- Parking brake disc for the upright main axis of a hand-guided lifting arm. It stands still while the caliper travels round with the arm.
- It must hold 320 N m. It doesn't stop a moving arm in normal use.
- The caliper presses a 30 mm round pad on each face with 2,500 N; count on friction of 0.4. The caliper can be mounted at any radius, but its back wall stands 22 mm outside the pads' centre.
- Released, the pads are 6.6 mm apart and need clear air on both sides.
- Seat: the flat top of a housing, 140 mm across, with six M8 threads on a 120 mm circle. An 80 mm shaft turns through the middle.
- Oily, damp workshop air; the pad track can't be painted.
- 150 a year.

Two pads give 2 × 0.4 × 2,500 = 2,000 N of friction, so 320 N m needs a pad radius of at least 160 mm. A disc 380 mm across puts the pads at 173 mm, with the rim 17 mm beyond their centre and 5 mm short of the caliper's back wall. That holds 346 N m.

The track must stay bare, so the disc is stainless 420, laser-cut and then ground on both faces to 4.6 mm. This leaves 1 mm of air at each pad. Grinding also takes out the sheet's unevenness, which would otherwise use up that gap.

The 86 mm bore clears the turning shaft by 3 mm all round. Six 9 mm holes take the M8 screws. At full torque each screw sees 346 / (6 × 0.06) = 960 N sideways. The single caliper also pushes the whole disc sideways with 2,000 N, or 2,000 / 6 = 330 N a screw, so the screw nearest the caliper sees up to 1,300 N. Tightened to 15 kN, each M8 grips with about 0.15 × 15,000 = 2,250 N, so the clamped joint carries this.

The part in build123d (millimetres):

```python
"""Slew disc."""

import math
from collections import namedtuple
from build123d import *

CLEAR = {4: 4.5, 5: 5.5, 6: 6.6, 8: 9, 10: 11, 12: 13.5, 16: 18}
Swivel = namedtuple("Swivel", "bore od width cup span housing waist seal seal_w nut nut_h pitch pcd screw")
SLEW = Swivel(65, 100, 23, 17.5, 223, 140, 90, 80, 10, 85, 15, 2, 120, 8)  # ISO 355 bearings 32013
DISC_SCREWS = 6
DISC_T = 4.6
SLEW_DISC = 380


def sin(degrees):
    return math.sin(math.radians(degrees))


def cos(degrees):
    return math.cos(math.radians(degrees))


def ring(diameter, count, start=0):
    """Points on a pitch circle."""
    return [(diameter / 2 * cos(start + 360 * k / count), diameter / 2 * sin(start + 360 * k / count)) for k in range(count)]


def holes(points, d):
    """Round holes in the current sketch."""
    with Locations(*points):
        Circle(d / 2, mode=Mode.SUBTRACT)


def flat_ring(outside, inside, thickness, points=(), d=0):
    with BuildPart() as plate:
        with BuildSketch():
            Circle(outside / 2)
            if inside:
                Circle(inside / 2, mode=Mode.SUBTRACT)
            if points:
                holes(points, d)
        extrude(amount=thickness)
    return plate.part


outside = SLEW_DISC
inside = SLEW.seal + 6
s = SLEW

result = flat_ring(outside, inside, DISC_T, ring(s.pcd, DISC_SCREWS), CLEAR[s.screw])
```
